A small drone shows that it is on by a glowing strip in the crest of its nose. The strip fills a slot in the roof and is lit from below by one 3 mm white LED. Datum: the front mounting peg, where it meets its pad; y runs rearward, z up.

- Slot: 4.2 mm wide, round ends, from y 2.1 to 19.3.
- Roof surface along the slot: z 2.4 at its front, 5.3 in the middle, 6.5 at its rear. From there it runs on almost level past the rear peg. The roof is 1.1 mm thick.
- Two pegs, 1.2 mm across, hang 1.5 mm below pads in one sloping plane: at y 0, z 0 and at y 21.4, z 5.2.
- LED: upright at y 6, its dome ending at z 0.6.
- The strip goes in from inside the roof, spreads the light and hides the LED.
- It must not fall out in a crash.
- 100,000 a year.

The strip has to pass light, scatter it and survive knocks, so I mould it in milky polycarbonate. A flat bar 1 mm thick and about 25 mm long lies against the two pads, and its ends form tabs with holes for the pegs. With its tabs the bar is longer than the slot, so the strip can't come out through the roof. Against a blow from outside, the glue on the pads holds it.

The top of the rear tab is cut off level, from 0.2 mm in front of the middle of the peg to the tab's end. The bar climbs while the roof runs level, so the end of a plain tab would reach 0.2 mm into the roof's underside and hold the tab off its pad. The cut is 0.4 mm deep at the end and clears the roof by about 0.25 mm there and 0.1 mm at the tab's sides. It leaves the glue a little under half of that pad.

On the bar stands the lens, about 4 mm wide, which leaves roughly 0.1 mm to the slot on each side. Its top follows the roof roughly, in one arc that is flat across. Along the slot's edge it stands about 0.1 to 0.6 mm proud, most at y 5 to 6, so that no edge of the slot shows as a step down. If the ledge in front is too high, the top must follow the roof's own curve, which brings it down to 0.3 mm.

Solid, the lens would be almost 4 mm thick in the middle. It would sink there and swallow light. A pocket 1.9 mm wide from below leaves 1.2 mm under the surface and about 1 mm at the sides, and lets the LED shine along the strip. The LED's dome reaches almost 0.2 mm into the pocket's mouth. It would clear sharp edges by only 0.05 mm, which is less than the parts vary. A 90° countersink over the LED therefore takes 0.3 mm off the edges beside it, and the dome clears them by about 0.25 mm. The lens and pocket narrow upward by 0.7° to leave the mould.

CAD program (build123d, mm):

```python
"""Light strip. The origin is the drone's: the front peg meets its pad at y -50.7, z 36.2. The axes run as in the brief."""

import math
from bisect import bisect
from functools import cache
from build123d import *

WALL = 1.0
SKIN = 1.1  # thickness of the roof
DRAFT = 0.7  # degrees, on all upright faces
SEAM = 25
OUTLINE = [(3, -58), (7.5, -57), (10.5, -54.5), (13.5, -51.5), (17, -48), (22, -44), (27.5, -41), (33, -40.5), (37.5, -37), (38, -31),
           (34, -26.5), (28, -23.5), (21, -20.5), (16.5, -15), (15.5, -7), (15.5, 4), (15.5, 14), (16.5, 21), (20, 25), (26, 27.5),
           (32, 30), (37, 34), (37, 40.5), (32.5, 46), (25.5, 47.5), (19.5, 51), (13, 52.5), (5, 53)]
BACK = [(-59, 37.5, 9, 27.5, 1.6), (-54, 37.5, 9.5, 28, 1.7), (-48, 38.5, 11, 28.5, 1.8), (-41, 41.5, 13, 29, 1.6), (-33, 43, 14, 29.5, 1.4),
        (-22, 42.5, 15, 29.5, 1.6), (-10, 41, 15, 27, 2.6), (2, 39, 15, 26, 3), (14, 37.5, 14, 27, 2.6), (25, 35.5, 12, 29.5, 1.6),
        (35, 34.5, 11.5, 30, 1.3), (44, 33.5, 10.5, 29.5, 1.3), (54, 31, 10, 28, 1.3)]
HUMP_FULLNESS = 2.3
SKIRT = SEAM - 2  # height at which the roof's surface meets its outline
STRIP_Y, STRIP_W = (-48.5, -31.5), 4
STRIP_SEAT_Z = (36.2, 41.4)  # height of the glue pads at the two pegs
STRIP_TAB, STRIP_PEG_D = 2.2, 1.2
LAMP_Y, LAMP_TOP = -44.7, 36.8  # the LED's axis, and the end of its dome


def mix(a, b, share):
    return tuple(u + (v - u) * share for u, v in zip(a, b))


def whole_plan(half):
    return [*half, *((-x, y) for x, y in half[::-1])]


def lean(height, draft=DRAFT):
    return abs(height) * math.tan(math.radians(draft))


def peg(x, y, root, tip, d, draft=DRAFT):
    """A drafted round from height root to height tip, d across at its tip."""
    return Solid.make_cone(d / 2 + lean(tip - root, draft), d / 2, abs(tip - root), Plane((x, y, root), z_dir=(0, 0, tip - root)))


def tapered(plan, root, tip, draft=DRAFT):
    """A flat sketch raised from height root to height tip, narrowing by the draft."""
    prism = Solid.extrude((Pos(0, 0, root) * plan).faces()[0], (0, 0, tip - root))
    return prism.draft(prism.faces().sort_by(Axis.Z)[1:-1], Plane((0, 0, root), z_dir=(0, 0, tip - root)), draft)


def oblong(xs, ys, corner=0.0):
    """A rectangle that spans xs and ys; a slot, if its corners are half its width."""
    width, length = abs(xs[1] - xs[0]), abs(ys[1] - ys[0])
    with BuildSketch() as plan:
        with Locations((sum(xs) / 2, sum(ys) / 2)):
            if corner > min(width, length) / 2 - 0.01:
                SlotOverall(max(width, length), min(width, length), rotation=90 * (length > width))
            elif corner:
                RectangleRounded(width, length, corner)
            else:
                Rectangle(width, length)
    return plan.sketch


def about(width, middle=0.0):
    return middle - width / 2, middle + width / 2


def faired(rows, times=4):
    """A smooth curve through the hull of the rows, by cutting its corners."""
    for _ in range(times):
        inner = [p for a, b, c in zip(rows, rows[1:], rows[2:]) for p in (mix(a, b, 0.5), mix(b, mix(a, c, 0.5), 0.25))]
        rows = [rows[0], *inner, mix(rows[-2], rows[-1], 0.5), rows[-1]]
    return rows


@cache
def rim():
    """Points along the left half of the outline, each with its inward direction."""
    line = faired(whole_plan(OUTLINE)[-3:] + OUTLINE + whole_plan(OUTLINE)[len(OUTLINE):][:3])
    line = line[39:-39]
    return [(b, Vector(a[1] - c[1], c[0] - a[0]).normalized()) for a, b, c in zip(line, line[1:], line[2:])]


BACK_LINE = faired(BACK)


def skin_height(x, y):
    """The hump flows into the wings, and both roll off toward the outline."""
    k = bisect(BACK_LINE, (y,))
    before, after = BACK_LINE[k - 1], BACK_LINE[k]
    _, crown, hump, wing, edge = mix(before, after, (y - before[0]) / (after[0] - before[0]))
    near, inward = min(rim(), key=lambda spot: math.dist(spot[0], (x, y)))
    inside = max((x - near[0]) * inward.X + (y - near[1]) * inward.Y, 0)
    roof = wing + (crown - wing) * math.exp(-((x / hump) ** HUMP_FULLNESS))
    return SKIRT + (roof - SKIRT) * math.sqrt(math.tanh(inside / edge))


STRIP_PEGS = (STRIP_Y[0] - STRIP_TAB, STRIP_Y[1] + STRIP_TAB)


def strip_seat():
    """The sloping plane on which the light strip's tabs are glued."""
    ends = [Vector(0, y, z) for y, z in zip(STRIP_PEGS, STRIP_SEAT_Z)]
    return Plane(ends[0], x_dir=(1, 0, 0), z_dir=Vector(1, 0, 0).cross(ends[1] - ends[0]))


def strip_plan(width):
    return oblong(about(width), about(STRIP_Y[1] - STRIP_Y[0] - STRIP_W + width, sum(STRIP_Y) / 2), width / 2)


def strip_holes():
    return [peg(0, y, 34, 43, STRIP_PEG_D + 0.15) for y in STRIP_PEGS]


def crest(y, lift):
    return y, skin_height(0, y) + lift

def under_crest(lift):
    ys = (STRIP_Y[0] - 1, sum(STRIP_Y) / 2, STRIP_Y[1] + 1)
    with BuildPart() as under:
        with BuildSketch(Plane.YZ):
            with BuildLine():
                ThreePointArc(*(crest(y, lift) for y in ys))
                Polyline(crest(ys[2], lift), (ys[2], 30), (ys[0], 30), crest(ys[0], lift))
            make_face()
        extrude(amount=STRIP_W, both=True)
    return under.part

with BuildPart() as lens:
    add(tapered(strip_plan(STRIP_W + 0.1), 34, 45))
    add(under_crest(0.1), mode=Mode.INTERSECT)
    split(bisect_by=strip_seat(), keep=Keep.TOP)
with BuildPart() as strip:
    add(tapered(oblong(about(STRIP_W + 0.1), (STRIP_PEGS[0] - 1.7, STRIP_PEGS[1] + 1.7), 1.3), 34, 45))  # bar with two tabs
    split(bisect_by=strip_seat(), keep=Keep.BOTTOM)
    split(bisect_by=strip_seat().offset(-WALL), keep=Keep.TOP)
    split(bisect_by=Plane.XY.offset(STRIP_SEAT_Z[1] - 0.05), keep=Keep.BOTTOM)  # keeps the rear tab's end clear of the roof
    add(lens.part)
    add(tapered(strip_plan(1.9), 34, 45) & under_crest(-SKIN), mode=Mode.SUBTRACT)
    add(peg(0, LAMP_Y, LAMP_TOP - 0.8, LAMP_TOP + 0.2, 1.7, 45), mode=Mode.SUBTRACT)  # countersink round the LED's dome
    add(strip_holes(), mode=Mode.SUBTRACT)

result = strip.part
```
